Cables cross the open side of a robot's shoulder casting and need a lid that a fitter can take off.

- The casting's flat rim lies 75 mm from the robot's middle plane. Its outline is a smooth closed curve through these points, in mm to the rear of the turning axis and above the floor: (0,398) (-29,390) (-50,369) (-58,340) (-51,311) (-38,290) (-30,265) (-28,235) (-28,200) (-28,182) (-27,172) (-23,168) (-12,168) (20,168) (56,168) (69,169) (78,178) (83,205) (84,235) (80.5,258) (70,275.5) (62,294) (59,316) (58,340) (50,369) (29,390).
- Lugs with M3 threads stand on the rim, 3.35 mm inside its edge, at (-28,200), (83,205) and (62,294). Their threads face outward along the rim's plane, 4.3 mm above it.
- Cables stand up to 18 mm off the rim.
- The robot may be 125 mm wide on this side.
- Indoors, IP40; hands and tools knock it.
- 1,200 a year.

The rim is a free curve and the lid has to bulge over the cables. At 1,200 a year a mould pays for that shape; bent sheet could not follow it. PC-ABS takes knocks.

The cover is 25 mm deep with a 2.8 mm wall. That leaves 22.2 mm inside, 4 mm over the cables, and ends 100 mm from the middle plane.

An 8 mm skirt stands on the rim and leans in by 0.25 mm, which is 1.8° of draft. It gives the three sideways screws a nearly upright wall to pull against the lugs. Above it the surface rounds over to a flat crown, so no sharp edge faces the fitter.

The screw holes are countersunk for M3, so the heads lie below the surface. They run across the mould's opening direction; drilling them in a jig afterwards saves three slides in the tool.

The model, in CadQuery:

```python
"""Shoulder cable cover."""

import math
import cadquery as cq


def inset(points, by):
    """An anticlockwise outline, moved inward."""
    moved = []
    for a, p, b in zip(points[-1:] + points[:-1], points, points[1:] + points[:1]):
        before = (cq.Vector(p) - cq.Vector(a)).normalized()
        after = (cq.Vector(b) - cq.Vector(p)).normalized()
        way = (before + after).normalized()
        moved.append((p[0] - by * way.y, p[1] + by * way.x))
    return moved


CLEAR = {3: 3.4, 4: 4.5, 5: 5.5, 6: 6.6, 8: 9}
TURRET_RIM = 75
SHOULDER = [(0, 398, 0, 376, 0), (-29, 390, -17, 371, 0), (-50, 369, -30, 358, 0), (-58, 340, -34, 340, 0), (-51, 311, -28, 316, 0),
            (-38, 290, -16, 295, 6), (-30, 265, -2, 269, 19), (-28, 235, 9, 240, 25), (-28, 200, 10, 218, 25), (-28, 182, 9, 208, 25),
            (-27, 172, 10, 204, 25), (-23, 168, 13, 202, 25), (-12, 168, 19, 202, 20), (20, 168, 36, 202, 7), (56, 168, 54, 202, 0),
            (69, 169, 62, 203, 0), (78, 178, 67, 206, 0), (83, 205, 71, 218, 0), (84, 235, 72, 238, 0), (80.5, 258, 69, 256, 0),
            (70, 275.5, 58, 272, 0), (62, 294, 47, 293, 0), (59, 316, 42, 316, 0), (58, 340, 39, 340, 0), (50, 369, 32, 359, 0), (29, 390, 18, 371, 0)]
PILLOW = [(0, 0), (0.05, 0.22), (0.17, 0.46), (0.39, 0.7), (0.68, 0.88), (1, 1)]
COVER_DEPTH, COVER_WALL, SKIRT, SKIRT_LEAN = 25, 2.8, 8, 0.25
LUG_SCREW = 4.3
RIM = [r[:2] for r in SHOULDER]
CROWN = [r[2:4] for r in SHOULDER]
LUGS = (8, 17, 21)      # the rim's points that have a screw

KNOTS = [0.0]
for a, b in zip(RIM, RIM[1:] + RIM[:1]):
    KNOTS.append(KNOTS[-1] + math.dist(a, b))


def outline(points, y):
    """A closed spline through (x, z) points at a given y."""
    return cq.Edge.makeSpline([cq.Vector(x, y, z) for x, z in points], periodic=True, parameters=KNOTS)


def smooth(sections, ruled=False):
    """A solid through closed splines; each section is (points, y)."""
    return cq.Solid.makeLoft([cq.Wire.assembleEdges([outline(points, y)]) for points, y in sections], ruled)


def lug_place(index, depth):
    """A cover screw's axis, so far inside the rim; its z points out."""
    y = TURRET_RIM + LUG_SCREW
    x, z = RIM[index]
    out = cq.Vector(0, 1, 0).cross(outline(RIM, y).tangentAt(KNOTS[index], mode="parameter"))
    return cq.Plane(cq.Vector(x, y, z) - out * depth, (0, 1, 0), out).location


def pillow(rim, crown, start, depth):
    return smooth([([(a + (c - a) * f, b + (d - b) * f) for (a, b), (c, d) in zip(rim, crown)], start + depth * g) for f, g in PILLOW])


def side_cover_body(wall=0):
    """A skirt with draft under a dome with a flat crown; with wall, the room inside."""
    shoulder = inset(RIM, wall + SKIRT_LEAN)
    skirt = smooth([(inset(RIM, wall), TURRET_RIM - (1 if wall > 0 else 0)), (shoulder, TURRET_RIM + SKIRT)], ruled=True)
    dome = pillow(shoulder, inset(CROWN, wall / 4), TURRET_RIM + SKIRT, COVER_DEPTH - SKIRT - wall)
    return cq.Workplane(obj=skirt).union(cq.Workplane(obj=dome))


SINK = {3: 6.9, 4: 9.2}      # countersinks for ISO 10642


def countersink(d):
    return (
        cq.Workplane("XZ")
        .polyline([(0, -5), (CLEAR[d] / 2, -5), (CLEAR[d] / 2, (CLEAR[d] - SINK[d]) / 2), (SINK[d] / 2 + 0.6, 0.6), (0, 0.6)])
        .close()
        .revolve(360, (0, 0, 0), (0, 1, 0))
    )


hole = countersink(3).val()
cover = side_cover_body().cut(side_cover_body(COVER_WALL))
for k in LUGS:
    cover = cover.cut(cq.Workplane(obj=hole.moved(lug_place(k, SKIRT_LEAN / 2))))

result = cover
```
